This piece carries the push of a rodless air cylinder to a steel lug on a separately guided carriage. The two guides are never quite parallel, so only movement along the stroke may be passed on.

- Cylinder side: a flat table 140 mm long and 40 mm high, with two M6 threads 20 mm apart, one above the other on its middle.
- Lug: 27 mm along the stroke. Its near face is 12 mm from the table, give or take 1 mm. It extends above and below the table's middle by at least 18 mm.
- Force: 442 N either way, 20 a year, dry indoor air.
- Lost motion: at most 0.3 mm.
- At each end of the stroke a stop block stands 18 mm beyond the lug's side, and a 12 mm absorber passes 24 mm from the table.

A plain channel pushes in one direction and leaves the other two free. Its slot is 27.2 mm wide, so the lug has 0.2 mm of play along the stroke. The slot's floor is 10 mm from the table, 2 mm short of the lug, and the open ends let the lug slide up and down.

The cheeks reach 22 mm from the table. That laps the lug by 10 mm and passes the absorber with 2 mm to spare. They are 10 mm thick, which leaves about 8 mm to the stop block. At the tip, 442 N × 12 mm on a section of 36 × 10 mm gives 9 MPa.

Two M6 screws go through the floor, their heads sunk below the surface so the lug can't touch them. I mill it from steel flat bar, because the cheeks take the push on a narrow face at every stroke, and zinc plate it all over.

The model, in build123d:

```python
"""Drive fork. Its back lies on z = 0, on the rodless cylinder's table."""

from build123d import *

CLEARANCE = {3: 3.4, 4: 4.5, 5: 5.5, 6: 6.6, 8: 9}
COUNTERBORE = {3: 6, 4: 8, 5: 9.5, 6: 11, 8: 14}
SINK = {d: d + 0.4 for d in COUNTERBORE}  # depth of a counterbore
OUTWARD = {"+x": (1, 0, 0), "-x": (-1, 0, 0), "+y": (0, 1, 0), "-y": (0, -1, 0), "+z": (0, 0, 1), "-z": (0, 0, -1)}


def facing(way, points):
    """Places on a face that looks that way; their z axis points out of it."""
    return [Plane(origin=p, z_dir=OUTWARD[way]).location for p in points]


def over(points, z):
    return facing("+z", [(x, y, z) for x, y in points])


def row(count, pitch, middle=0):
    return [middle + (k - (count - 1) / 2) * pitch for k in range(count)]


LUG_POST = 27
DRIVE_T, DRIVE_H, DRIVE_LAP, DRIVE_FLOAT, DRIVE_PLAY, DRIVE_SCREWS = 10, 36, 10, 2, 0.2, row(2, 20)
DOWN = (Align.CENTER, Align.CENTER, Align.MAX)
UP = (Align.CENTER, Align.CENTER, Align.MIN)


def bore(d, depth):
    Cylinder(d / 2, depth, align=DOWN, mode=Mode.SUBTRACT)


def counterbored(d, depth, sink=None):
    bore(CLEARANCE[d], depth)
    bore(COUNTERBORE[d], sink or SINK[d])


def slab(x0, x1, y0, y1, z0, z1, mode=Mode.ADD):
    with Locations(((x0 + x1) / 2, (y0 + y1) / 2, (z0 + z1) / 2)):
        Box(abs(x1 - x0), abs(y1 - y0), abs(z1 - z0), mode=mode)


DRIVE_HOLES = over([(0, y) for y in DRIVE_SCREWS], DRIVE_T)

gap, tip = LUG_POST + DRIVE_PLAY, DRIVE_T + DRIVE_FLOAT + DRIVE_LAP
with BuildPart() as fork:
    Box(gap + 2 * DRIVE_T, DRIVE_H, tip, align=UP)
    slab(-gap / 2, gap / 2, -DRIVE_H, DRIVE_H, DRIVE_T, tip, Mode.SUBTRACT)
    with Locations(*DRIVE_HOLES):
        counterbored(6, DRIVE_T)

result = fork.part
```
